- Upright strut that joins a dancing toy robot's foot to its leg linkage. It moves up and down 3.9 mm, 75 times a minute, and stays upright.
- Datum: lower pivot. The upper pivot is 30 mm straight above.
- Each pivot is a steel pin pressed in from the inner side: a knurled tip, 3 across and 5.8 long. Hubs 7.4 across run against the same side.
- The foot's seat is 18.4 mm below the datum. Two 2.6 × 8 thread-forming screws come up through it, 4.6 mm ahead of and behind the pivot line, and enter 6.4 mm.
- It passes a slot in the belly, 7.8 × 18 mm, and below that an opening in the foot's cover, 6.3 × 15.3 mm.
- Worst load: 70 N up through the foot, 10.7 mm outside the strut's middle plane; the hubs' middles lie 8.4 mm inside it.
- 60,000 a year.

Pressed pins and a sideways load decide the material. Glass-filled nylon is stiff, and it keeps its grip on a press fit better than plain nylon or acetal.

The strut is 6 mm thick, enough for the 5.8 mm pin tips, and 15 mm wide at the foot. It narrows to 9 mm round the upper pivot, where the load is less. Both fit the belly slot with room for the stroke, and the opening in the foot's cover, which moves with the strut, with 0.15 mm on each side.

The load's offset makes 70 × 19.1 = 1,340 N mm, which the two pivots share as a pair of 45 N side forces. Just above the lower pivot the section bends at about 46 MPa, which the material bears.

Solid, 6 mm would sink and cool slowly, so pockets 1.7 mm deep on both faces leave a 2.6 mm web and a rim. If they stopped short of the lower pivot, a block 15 × 9 mm would stay solid there and could sink. So they go on past it on both sides and leave a 9 mm ring round the pin, wider than the hub that runs against it; the section through the pin bends at about 24 MPa. The pin holes are 2.97 mm, slightly under the tips. The screw holes are 2.1 mm at the mouth and 7.5 mm deep, and a narrow pocket between them keeps the walls round them even. Straight walls would drag in the mould, so the outline leans in by 0.5° from the middle plane, and the pockets narrow by 0.5° toward the web. The foot's seat stays square, since the slide that cores the screw holes forms it.

The model, in CadQuery:

```python
"""Shin, seen from the side: x runs to the rear, y up, and z = 0 is the middle plane. The lower pivot, the brief's datum, lies at KNEE, (6.0, 23.2)."""

import math
import cadquery as cq

THIN = 1.6  # rim round the pockets
DRAFT = 1
CORE_DRAFT = 0.6  # on the screw holes
SIDE_DRAFT = 0.5  # on the outline and the pockets
SCREW_SHORT = 8
PILOT = 2.1
CRANK = cq.Vector(10, 33)
SHEAVE_D = 10
SEAT_GRIP = 0.03  # the pin holes are this much under size
CAM_ARM, CAM_FACE, LEG_L, LEG_SLOPE = 18, 1, 14.5, 15  # sizes of the leg linkage, which place the lower pivot
HIP = CRANK - cq.Vector(CAM_ARM, SHEAVE_D / 2 + CAM_FACE)
THIGH = cq.Vector(LEG_L * math.cos(math.radians(LEG_SLOPE)), -LEG_L * math.sin(math.radians(LEG_SLOPE)))
STAY = cq.Vector(0, 30)
KNEE = HIP + THIGH
SHIN_T = 6
EYE_D = 7.8
PIVOT_TIP = (3, 5.8)
SHIN_W, SHIN_Z, SHIN_SCREW_Y, SHIN_POCKET = 15, 4.8, 4.6, 1.7


def lean(length, draft=DRAFT):
    return abs(length) * math.tan(math.radians(draft))


def peg(tip, root, d, draft=DRAFT):
    """A round post or core pin, d across at its tip."""
    way = cq.Vector(root) - cq.Vector(tip)
    return cq.Solid.makeCone(d / 2, d / 2 + lean(way.Length, draft), way.Length, cq.Vector(tip), way)


def pilot(mouth, end, d=PILOT):
    """A cored hole, d across at its mouth."""
    return peg(end, mouth, d - 2 * lean((cq.Vector(end) - cq.Vector(mouth)).Length, CORE_DRAFT), CORE_DRAFT)


def shin_pilots():
    return [pilot((KNEE.x + y, SHIN_Z, 0), (KNEE.x + y, SHIN_Z + SCREW_SHORT - 0.5, 0)) for y in (-SHIN_SCREW_Y, SHIN_SCREW_Y)]


side, top, ankle, eye = SHIN_W / 2, KNEE.y + STAY.y, SHIN_Z + SCREW_SHORT + 1, EYE_D / 2 + 0.6

outlines = []
for z in (-SHIN_T / 2, 0, SHIN_T / 2):  # the outline leans in from the parting on the middle plane
    less = lean(z, SIDE_DRAFT)
    wide, narrow = side - less, eye - less
    outlines.append(
        cq.Workplane("XY", origin=(KNEE.x, 0, z))
        .moveTo(-wide, SHIN_Z)  # the foot's seat is square: the screw holes' slide forms it
        .lineTo(wide, SHIN_Z)
        .lineTo(wide, KNEE.y)
        .lineTo(narrow, top)
        .threePointArc((0, top + narrow), (-narrow, top))
        .lineTo(-wide, KNEE.y)
        .close()
        .val()
    )
shin = cq.Workplane(obj=cq.Solid.makeLoft(outlines, True))

for way in (1, -1):  # pockets leave a web, a rim and a ring round the lower pin
    sections = []
    for depth in (0, SHIN_POCKET):
        less = lean(depth, SIDE_DRAFT)
        corners = [(1.8 - less, SHIN_Z + THIN + less), (1.8 - less, ankle + less), (side - THIN - less, ankle + less),
                   (side - THIN - less, KNEE.y), (eye - THIN + 0.4 - less, top - eye - less)]
        corners += [(-y, z) for y, z in corners[::-1]]
        height = way * (SHIN_T / 2 - depth)
        sections.append(cq.Wire.makePolygon([cq.Vector(KNEE.x + y, z, height) for y, z in corners], close=True))
    shin = shin.cut(cq.Workplane(obj=cq.Solid.makeLoft(sections, True)))
    ring = peg((KNEE.x, KNEE.y, way * SHIN_T / 2), (KNEE.x, KNEE.y, 0), 2 * eye, SIDE_DRAFT)
    shin = shin.union(cq.Workplane(obj=ring))

pins = (
    cq.Workplane("XY")
    .pushPoints([(KNEE.x, KNEE.y), (KNEE.x, top)])
    .circle((PIVOT_TIP[0] - SEAT_GRIP) / 2)
    .extrude(SHIN_T, both=True)
)
shin = shin.cut(pins)
for hole in shin_pilots():
    shin = shin.cut(cq.Workplane(obj=hole))

result = shin
```
